Rain and wash must not enter a drone's belly where a service hatch covers an opening of 126 × 106 mm with 6 mm corners. The hatch is a 1.2 mm sheet, 152 × 132 mm, with 19 mm corners. From the opening's centre, its eight screws stand at (±40, ±60) and (±70, ±30) mm, each in a 6 mm spacer that holds hatch and belly 2 mm apart. Four more M3 button heads, 5.7 mm wide, stick out of the belly at (±70, ±44) mm. The hatch is opened for service and shut again with the same seal. One aircraft needs one, so 300 a year.

A 1.2 mm sheet bends between its screws, so the seal has to be soft enough to follow it. I choose closed-cell foam, which doesn't soak up water, and cut it in one piece on a steel-rule die, so there are no joints at the corners. One face is self-adhesive and sticks to the hatch, so the seal comes off and goes back with it.

The foam is 3 mm thick. The spacers stop the hatch at 2 mm, so beside them it is squeezed by a third, however hard the screws are turned. Between the screws the sheet bows outward and squeezes it less; fresh foam can follow that bow for up to 1 mm before it loses touch.

The frame fills the whole 13 mm land between the opening and the hatch's edge. Twelve holes of 6.5 mm clear the eight spacers and the four screw heads. Each leaves 3.75 mm of foam toward the opening and 2.75 mm toward the outside, so the seal runs unbroken past every hole.

The model, in CadQuery:

```python
"""Hatch gasket."""

import cadquery as cq


def grid(xs, ys):
    return [(x, y) for x in xs for y in ys]


def both(value):
    return (-value, value)


FOAM_T = 3
POWER_SCREWS = grid(both(70), both(44))
HATCH_OPENING = (126, 106)
HATCH_LAND = 13
HATCH_SPACER_D = 6
HATCH_SCREWS = grid(both(40), both(60)) + grid(both(70), both(30))


def hatch_plan(grow):
    width, height = [size + 2 * grow for size in HATCH_OPENING]
    return cq.Sketch().rect(width, height).vertices().fillet(6 + grow)


opening = cq.Workplane("XY").placeSketch(hatch_plan(0)).extrude(FOAM_T)

gasket = (
    cq.Workplane("XY")
    .placeSketch(hatch_plan(HATCH_LAND))
    .extrude(FOAM_T)
    .cut(opening)
    .faces(">Z")
    .workplane(origin=(0, 0, FOAM_T))
    .pushPoints(HATCH_SCREWS + POWER_SCREWS)
    .hole(HATCH_SPACER_D + 0.5)
)

result = gasket
```
